Each finger of a prosthetic hand is closed by a crank in the palm, and this piece passes the crank's motion to the finger. The crank's 2.95 mm pin and the finger's 2.5 mm pin both sit 7 mm from their own axes, which are 22.5 mm apart; the two arms stay parallel and swing 90°, from 45° before to 45° past square to the line between the axes, with up to 3 Nm at the crank from its motor, and 4.5 Nm in a blow, at which a clutch slips. In the same plane a fixed eye of 8.8 mm diameter surrounds the crank's axis, and a fixed web runs from it toward the finger, its edge 2.3 mm from the line between the axes on the pins' side. The piece runs in a slot 2.7 mm wide; 400 are needed a year.

At both ends of the swing the arm's effective length is 7 × sin 45° = 4.95 mm, so the link pushes with 3 Nm / 4.95 mm = 606 N. A blow raises that to 4.5 Nm / 4.95 mm = 909 N.

A straight strap as wide as its eyes would run into the fixed eye with the finger open. The link is therefore bowed: a hollow of 4.7 mm radius nests round the 4.4 mm eye with 0.3 mm to spare. The same contact stops the finger a few degrees past open.

The bow costs strength. It is 3.45 mm wide and its middle lies 1.5 mm off the line of force, which at 606 N gives about 70 MPa of compression plus 180 MPa of bending, and in a blow 105 plus 270 MPa. Hard 301 spring steel takes that easily.

A flat profile is quick to laser-cut from 2.5 mm sheet, which leaves 0.1 mm on each side of the slot. The two eyes, 22.5 mm apart, are reamed to 3 and 2.53 mm, because a cut edge is too rough for a pivot.

The part in OpenSCAD (millimetres):

```openscad
// Drive link. Bowed round the fixed eye, which stops it 3 deg past open; the web beside that eye stops it 4 deg past closed, and the slot guides it sideways.
// The origin is the middle of the crank pin's eye, with x toward the finger's pin; when the finger is open, the crank's axis lies at (4.95, 4.95).

$fn = 96;
eps = 0.01;

KNUCKLE_X = 192.5;
LINK_T = 2.5;
CRANK_X = 170;
CRANK_PIN_D = 3;
DRIVE_PIN_D = 2.5;

LINK_L = KNUCKLE_X - CRANK_X;
LINK_EYE = 2.3;

// The angle of the outward normal on the band's straight run from circle a to circle b.
function turn(a, b) =
    atan2(b[1] - a[1], b[0] - a[0])
    - acos((a[2] - b[2]) / norm([b[0] - a[0], b[1] - a[1]]));

function wrap(angle) = (angle % 360 + 360) % 360;

// The outline of a band laid anticlockwise round circles [u, v, r]; a hollow has a negative r.
function belt(circles) = [
    for (i = [0 : len(circles) - 1])
        let (
            n = len(circles),
            c = circles[i],
            start = turn(circles[(i + n - 1) % n], c),
            end = turn(c, circles[(i + 1) % n]),
            sweep = c[2] > 0 ? wrap(end - start) : -wrap(start - end),
            steps = max(1, ceil(abs(sweep) * $fn / 360))
        )
        for (k = [0 : steps])
            let (t = start + sweep * k / steps)
            [c[0] + c[2] * cos(t), c[1] + c[2] * sin(t)]
];

module hole(x, d) {
    translate([x, 0, -eps])
        cylinder(d = d, h = LINK_T + 2 * eps);
}

difference() {
    linear_extrude(LINK_T)
        polygon(belt([
            [0, 0, LINK_EYE],
            [5, 1.5, 4.7],
            [LINK_L, 0, LINK_EYE],
            [4.95, 4.95, -4.7]
        ]));
    hole(0, CRANK_PIN_D);
    hole(LINK_L, DRIVE_PIN_D + 0.03);
}
```
